- Part of a ring-shaped housing between two plates on a robot's mast; it shelters cables and holds one fisheye camera.
- Datum: the ring's axis, heights from the lower plate.
- Plates: 116 mm apart; the upper is round and 244 mm across, the lower is larger. Three metal posts of 14 mm, at 90 mm radius and 120° apart, carry everything above, so the housing bears only itself and the camera.
- Camera: body 80 mm across, back face at 82 mm radius, axis level at height 66 mm, midway between two posts. M20 stem, 16 mm long, with a nut 30 mm across flats and 10 mm thick behind.
- Three cameras, 120° apart, 0.24 kg each.
- The shop's printer bed is 220 × 220 mm.
- Sun, rain and frost.
- 90 a year.

A ring that nearly fills the 244 mm plate does not fit a 220 mm bed. Cut into three equal sectors, each is 210 mm across its chord and does. The sectors are bonded together. ASA is chosen for sunlight, and 90 a year are easily printed.

With the camera in a sector's middle, both seams would run through the posts. So the camera sits 15° off the middle, which moves the seams clear and leaves each sector one post.

The wall is 4 mm and curves in from 121 mm radius at the foot to 105 at mid-height. An 81 mm socket takes the camera's body. Its 4 mm back wall has a 20.6 mm hole for the stem, which leaves 12 mm of thread for the nut.

An eye 8 mm thick with a 14.6 mm hole, at the top, holds the sector to its post. Printed upside down, that eye lies on the bed, and only the socket needs supports.

The sector is 115 mm tall, 1 mm less than the gap between the plates. Warmed by 40 °C in the sun, it grows about 0.3 mm more than the posts (115 mm × 0.000072 per °C × 40 °C), so at the full 116 mm it would push on the upper plate and take load that belongs to the posts. Soft foam tape 2 mm thick is squeezed into the 1 mm left on top, of which 0.7 mm remains in that heat.

CAD program (CadQuery, mm):

```python
"""Collar third. Three are bonded into the collar, which is too large to print in one"""

import math
import cadquery as cq


def sin(degrees):
    return math.sin(math.radians(degrees))


def cos(degrees):
    return math.cos(math.radians(degrees))


def polar(radius, degrees):
    return radius * cos(degrees), radius * sin(degrees)


Z = cq.Vector(0, 0, 1)
COLLAR_H = 115  # 1 mm short of the upper plate; soft foam tape fills the gap
COLLAR_R = 122
POD_Z = 66
POD_BACK_R = 82
POD_ANGLES = (180, 60, -60)
PILLAR_D = 14
PILLAR_R = 90


def bore(body, d, spot, way, depth):
    """Plain or tapped hole from the spot along way."""
    plane = cq.Plane(origin=spot, normal=way)
    return body.cut(cq.Workplane(plane).circle(d / 2).extrude(depth))


POD_D, POD_STEM, POD_IN_THIRD = 80, 20, 15

wall, half = 4, 180 / len(POD_ANGLES)
out = cq.Vector(*polar(1, POD_IN_THIRD), 0)
pillar = cq.Vector(*polar(PILLAR_R, POD_IN_THIRD - half), 0)


def drum(inset):
    foot, waist, top = COLLAR_R - 1 - inset, 105 - inset, 109 - inset
    return (
        cq.Workplane("XZ")
        .moveTo(foot, 6)
        .threePointArc((waist, 62), (top, COLLAR_H))
        .lineTo(0, COLLAR_H)
        .lineTo(0, 0)
        .lineTo(foot, 0)
        .close()
        .revolve(2 * half, (0, 0, 0), (0, 1, 0))
        .rotate((0, 0, 0), (0, 0, 1), -half)
    )


hollow = drum(wall)
hollow = bore(
    hollow, POD_D + 1 + 2 * wall, out * (POD_BACK_R - wall) + Z * POD_Z, out, 50
)  # the fisheye camera's socket
hollow = bore(hollow, 33, pillar + Z * COLLAR_H, Z * -1, 8)

collar = drum(0).cut(hollow)
collar = bore(collar, POD_D + 1, out * POD_BACK_R + Z * POD_Z, out, 40)
collar = bore(collar, POD_STEM + 0.6, out * POD_BACK_R + Z * POD_Z, out * -1, wall)
collar = bore(collar, PILLAR_D + 0.6, pillar, Z, COLLAR_H)

result = collar
```
